- Turns a finger's first link about its hinge. Two levers share the load; 3 of this hand a year, indoors.
- Datum, mm: hinge (0, 0), z = 0 on the inner face. Outer face toward you, y up, x counts left along the link.
- A 5 mm roller moves on a fixed line 9 mm behind the hinge, from 9 mm short of it to 9 mm past, while the link closes 90°. It presses with up to 56 N.
- Shaft: 3.485 mm. In two of the year's three levers it has a flat facing -y, to be clamped without play; in the third it is round and not clamped.
- The link's outer plate lies at z = 3, its cheek at z = 0.
- Near the hinge, the fixed plate's bush flange reaches down to z = 2.55.
- Cylinder spigots, 4.57 mm: (18, 10), (18, 2.5).
- M3 screws pass at (13.5, -4.5), (34.5, -4.5); 3 mm dowels are pressed in at (20.5, -4.5), (41.5, -4.5).

Halfway through the swing the roller is abreast of the hinge. A slot that leans 45° back from the link's normal points straight at it there, and the leverage is then equal at both ends. The roller gets 9 / cos 45° = 12.7 mm from the hinge, and the slot runs 0.3 mm past its range each way.

I mill the lever from 7075-T6, 3 mm thick between plate and cheek. The part that runs under the fixed plate is stepped down to 2.4 mm, 0.15 mm clear of the bush flange. Beside the slot the wall is 2 mm. Taken as a clamped beam 9.4 mm long, it sees 56 × 9.4 / 8 = 66 N·mm, about 42 MPa.

A 3 mm brace ties the arm's end to the back of the link, with an open pocket inside it. The 3.5 mm bore is reamed, and an M1.6 hole from the front takes a set screw onto the shaft's flat; where the shaft is round, it stays empty. The 4.6 mm spigot holes place the lever; a 6 mm strip carries the screws and dowels.

The model, in CadQuery:

```python
"""Lever left.

It is drawn with x to the right and mirrored at the end, so the brief's x is -x in the finished solid.
"""

import math
import cadquery as cq

LEVER_T = 3
HALF_WIDTH = 13.5
KNUCKLE_R, KNUCKLE_GAP = 10, 0.5
SOCKET_R = KNUCKLE_R + KNUCKLE_GAP
GUIDE_Y, ROLLER_D, SLOT_PLAY = 9, 5, 0.05
SLOT_W = ROLLER_D + SLOT_PLAY
LOBE_R = HALF_WIDTH - GUIDE_Y
ROOT_LEAN, ROOT_SWING = 45, 90  # how far the lever's slot leans back, and the range
SHOULDER_Y, SHOULDER_TOP = 3, 7
INSIDE_R = 2
M3_CLEAR = 3.4
M16 = 1.6
EAR_R = 3.5
LEAD_IN = 0.3
MOUNT_X, BACK_SCREW_Y, INNER_SCREW_Y = 18, 10, 2.5
ROW_Y, HEEL_SCREW_X, DOWEL_STEP = -4.5, 13.5, 7
DOWEL_D = 3
DOWEL_FIT = 0.02
DOWEL_TIGHT_D = DOWEL_D - DOWEL_FIT
ROOT_SCREW_X = 34.5
WINDOW_X = 22.5
HUB_R, BRACE_W, POCKET_R = 5.5, 3, 1.6
TONGUE_RELIEF = 0.6
SLOT_OVERRUN = 0.3
TONGUE_T = LEVER_T - TONGUE_RELIEF
BOSS_R = 3
HUB_BORE = 3.5
SPIGOT_D = 4.6


def polar(radius, angle, centre=(0, 0)):
    return centre[0] + radius * math.cos(math.radians(angle)), centre[1] + radius * math.sin(math.radians(angle))


def pin_x(angle, lean):
    """Where the slot pin stands along its guide, from the hinge, at a joint angle."""
    return GUIDE_Y * math.tan(math.radians(angle - lean))


def on_socket(y):
    return math.sqrt(SOCKET_R**2 - y**2), y


def flank(centre, radius):
    """The straight from the underside of a lever's hub to that of a circle further along it."""
    normal = math.degrees(math.atan2(centre[1], centre[0]) - math.acos((HUB_R - radius) / math.hypot(*centre)))
    return polar(HUB_R, normal), polar(radius, normal, centre)


MOUNT_SCREWS = [(MOUNT_X, BACK_SCREW_Y), (MOUNT_X, INNER_SCREW_Y)]
HEEL_SCREW = (HEEL_SCREW_X, ROW_Y)
CHEEK_SCREWS = [HEEL_SCREW, (ROOT_SCREW_X, ROW_Y)]
DOWEL_SPOTS = [(x + DOWEL_STEP, y) for x, y in CHEEK_SCREWS]

# How far from the hinge the slot pin gets, and which way
PIN_REACH = max(math.hypot(pin_x(angle, ROOT_LEAN), GUIDE_Y) for angle in (0, ROOT_SWING))
WAY = 90 + ROOT_LEAN


def lever_outline():
    lobe = polar(PIN_REACH, WAY)
    waist = (WINDOW_X, ROW_Y + BOSS_R)
    shoulder = (WINDOW_X, HALF_WIDTH)
    crotch = polar(HUB_R, WAY + 90 - math.degrees(math.acos(LOBE_R / HUB_R)))
    hub_end, heel_end = flank(HEEL_SCREW, BOSS_R)
    toe_x = DOWEL_SPOTS[1][0]
    inside = [cq.selectors.NearestToPointSelector((x, y, LEVER_T / 2)) for x, y in (waist, shoulder, crotch)]
    return (
        cq.Workplane("XY")
        .moveTo(*hub_end)
        .lineTo(*heel_end)
        .tangentArcPoint((HEEL_SCREW_X, ROW_Y - BOSS_R), relative=False)
        .lineTo(toe_x, ROW_Y - BOSS_R)
        .threePointArc((toe_x + BOSS_R, ROW_Y), (toe_x, ROW_Y + BOSS_R))
        .lineTo(*waist)
        .lineTo(*shoulder)
        .lineTo(lobe[0], HALF_WIDTH)
        .threePointArc(polar(LOBE_R, 180, lobe), polar(LOBE_R, WAY + 90, lobe))
        .lineTo(*crotch)
        .threePointArc(polar(HUB_R, 225), hub_end)
        .close()
        .extrude(LEVER_T)
        .edges("|Z")
        .edges(inside[0] + inside[1] + inside[2])
        .fillet(INSIDE_R)
    )


def lever_window():
    ear, brace, arm = MOUNT_X - EAR_R, HALF_WIDTH - BRACE_W, LOBE_R * math.sqrt(2)
    return (
        cq.Workplane("XY")
        .polyline([(arm - SHOULDER_Y, SHOULDER_Y), on_socket(SHOULDER_Y), (ear, SHOULDER_TOP), (ear, brace), (arm - brace, brace)])
        .close()
        .extrude(LEVER_T)
        .edges("|Z")
        .fillet(POCKET_R)
    )


def lever_slot():
    near, far = GUIDE_Y - SLOT_OVERRUN, PIN_REACH + SLOT_OVERRUN
    return (
        cq.Workplane("XY")
        .center(*polar((near + far) / 2, WAY))
        .slot2D(far - near + SLOT_W, SLOT_W, WAY)
        .extrude(LEVER_T)
    )


def tongue():
    """The part of a lever that runs under the plate of the link before it."""
    ear, far = MOUNT_X - EAR_R, 2 * HALF_WIDTH
    return (
        cq.Workplane("XY", origin=(0, 0, TONGUE_T))
        .polyline([
            (-far, -SOCKET_R),
            (SOCKET_R, -SOCKET_R),
            (SOCKET_R, SHOULDER_TOP),
            (ear, (SHOULDER_TOP + GUIDE_Y) / 2),
            (ear, far),
            (-far, far),
        ])
        .close()
        .extrude(TONGUE_RELIEF)
    )


part = lever_outline().cut(tongue()).cut(lever_window()).cut(lever_slot())
part = part.faces(">Z").workplane(origin=(0, 0, 0)).hole(HUB_BORE)
part = part.faces("<Z").edges(cq.selectors.NearestToPointSelector((0, 0, 0))).chamfer(LEAD_IN)

# for the set screw
part = part.cut(cq.Workplane("XZ", origin=(0, 0, TONGUE_T / 2)).circle(M16 / 2).extrude(2 * HUB_R))

holes = {SPIGOT_D: MOUNT_SCREWS, M3_CLEAR: CHEEK_SCREWS, DOWEL_TIGHT_D: DOWEL_SPOTS}
for diameter, spots in holes.items():
    part = part.faces(">Z").workplane(origin=(0, 0, 0)).pushPoints(spots).hole(diameter)

result = part.mirror("YZ")
```
